A load cell sits in a round housing on the strut of a leg brace. The housing is open at one side, and this part closes it. Datum: the housing's rim face.

- Opening: 21 mm across, with a ledge 2.8 mm deep.
- Load cell: two flats, 10 mm apart; the near one lies 3 mm below the rim. Its cable outlet, 3 mm across, reaches to 0.5 mm below the rim, on the opening's centre.
- Lead: 1.5 mm, with a small plug already fitted, 2.4 x 5.8 mm end on (6.3 mm across its corners). A slit rubber grommet for a 6.5 mm hole closes round it; it reaches 5 mm into the hole, and its head is 8 mm across.
- The strut moves at every step, and the lead tugs lightly.
- Sweat and drips must stay out, yet the cell must be reachable for service.
- 20 a year.

All its surfaces are round about one axis, so it is turned, drilled and parted off in one chucking. In 7075 it adds little weight to the moving strut.

The disc is 20.96 mm across and 2.8 mm thick. It drops onto the ledge and ends flush with the rim. Its inner face then lies 0.2 mm from the cell's flat, which helps to keep the cell from turning. A bead of silicone seals it and lets go for service, so it needs no screws.

The disc alone is too thin for the grommet, which would strike the cable outlet. A boss 6 mm tall moves the grommet outward and leaves 1.5 mm between its end and the outlet. The boss is 8.5 mm across, a little more than the grommet's 8 mm head. The 6.5 mm bore also lets the fitted plug through.

The part in CadQuery (millimetres):

```python
"""Sensor lid."""

import cadquery as cq

BREAK = 0.3
SENSOR_T = 16
BOSS_D = 8.5
BOSS_H = 6
CAVITY_HALF = 5.2
LID_D = 20.96
GROMMET_D = 6.5


def sensor_lid_profile():
    """Disc and boss as (radius, z) points; z = 0 is the housing's rim face, and z points outward."""
    low, bore = CAVITY_HALF - SENSOR_T / 2, GROMMET_D / 2
    return [(bore, low), (LID_D / 2 - BREAK, low), (LID_D / 2, low + BREAK), (LID_D / 2, 0), (BOSS_D / 2, 0), (BOSS_D / 2, BOSS_H - BREAK),
            (BOSS_D / 2 - BREAK, BOSS_H), (bore, BOSS_H)]


points = sensor_lid_profile()

result = cq.Workplane("XZ").polyline(points).close().revolve(360, (0, 0), (0, 1))
```
